Bobbins up to 60 mm wide, with bores of 16 to 22 mm, slide over the free end of this part, which turns them at up to 3,000 rpm on a bench coil winder. It fits a 12 mm spindle nose that is 24 mm long from its shoulder and has a flat, 5 mm off the axis, centred 11 mm out; two cones, each 21 mm long with a 13 mm countersink in its base, and an 11 mm thumb nut are bored to suit it, and a cone stands 18.6 mm out of a 16 mm bore. Wire and bobbin together pull 67 N across the far flange, the nut presses with 400 N, a 3 kg bobbin must not whirl, and braking must not undo the nut; 2,000 a year.

The rod is M10 because of whirling. With 3 kg in its middle I estimate 3,800 rpm, to be tested; an M8 rod has 0.8^4 = 0.41 of the stiffness and would come down to about 3,000 rpm, the top speed.

- Strength is easy: 67 N x 43 mm, plus the nut's pull, gives about 70 MPa at the 7.8 mm thread relief.
- The free rod is 120 mm long. A 60 mm bobbin on the smallest bore takes 60 + 2 x 18.6 + 11 = 108 mm.
- A flat 1 mm deep drives both cones, so they cannot turn the nut. It starts 1 mm from the shoulder, inside the cone's countersink.
- The thread starts 39 mm out, since the closed cones end at 42 mm. Before it the rod is plain for the inner cone.
- A 20 mm sleeve, 60 mm long, holds the 12 mm socket and an M5 thread for the screw onto the nose's flat.

It is turned from 42CrMo4 and zinc plated.

The part in build123d (millimetres):

```python
"""Arbor. A sleeve that sits on the spindle nose (12 H7), and the M10 rod that takes the bobbin.

z runs outward along the axis; the shoulder of the spindle nose is at z = 76.
"""

from math import radians, tan
from build123d import *

UP = (Align.CENTER, Align.CENTER, Align.MIN)
DOWN = (Align.CENTER, Align.CENTER, Align.MAX)
NOSE_D = 12
LAND_Y = 76
FLAT_DEPTH = 1
SLEEVE_D, SLEEVE_Y, SLEEVE_TAPER, ARBOR_D, ARBOR_END, ARBOR_CENTRE = 20, (LAND_Y, 136), 5, 10, 256, 6.3
SOCKET_DEPTH = 26
RELIEF_D, RELIEF_L, THREAD_Y = 7.8, 3, 175  # the rod is plain under the inner cone, up to its thread relief
FLAT_START = 1
ARBOR_SCREW_Y = 87


def section(*points):
    """A half section (radius, z) to revolve about z."""
    with BuildSketch(Plane.XZ) as half:
        Polygon(*points, align=None)
    return half.sketch


def centre_hole(mouth):
    """A 60 degree lathe centre, down from z = 0."""
    with BuildPart() as hole:
        Cone(0, mouth / 2, mouth / 2 / tan(radians(30)), align=DOWN)
    return hole.part


(start, shoulder), sleeve, rod, bore = SLEEVE_Y, SLEEVE_D / 2, ARBOR_D / 2, NOSE_D / 2
floor, relief = start + SOCKET_DEPTH, THREAD_Y - RELIEF_L
with BuildPart() as arbor:
    revolve(section((0, floor + 0.6 * bore), (bore, floor), (bore, start), (sleeve - 0.5, start), (sleeve, start + 0.5),
                    (sleeve, shoulder - SLEEVE_TAPER), (sleeve - 1, shoulder), (rod, shoulder), (rod, relief), (RELIEF_D / 2, relief),
                    (RELIEF_D / 2, THREAD_Y), (rod, THREAD_Y), (rod, ARBOR_END - 1), (rod - 1, ARBOR_END), (0, ARBOR_END)), Axis.Z)
    # A flat along the rod drives both cones, so that braking can't turn the nut
    with Locations((rod, 0, shoulder + FLAT_START)):
        Box(2 * FLAT_DEPTH, ARBOR_D, ARBOR_END - shoulder, align=UP, mode=Mode.SUBTRACT)
    with Locations((0, 0, ARBOR_END)):
        add(centre_hole(ARBOR_CENTRE), mode=Mode.SUBTRACT)
    with Locations(Pos(0, 0, ARBOR_SCREW_Y) * Rot(0, 90, 0)):
        Cylinder(5 / 2, sleeve, align=UP, mode=Mode.SUBTRACT)

result = arbor.part
```
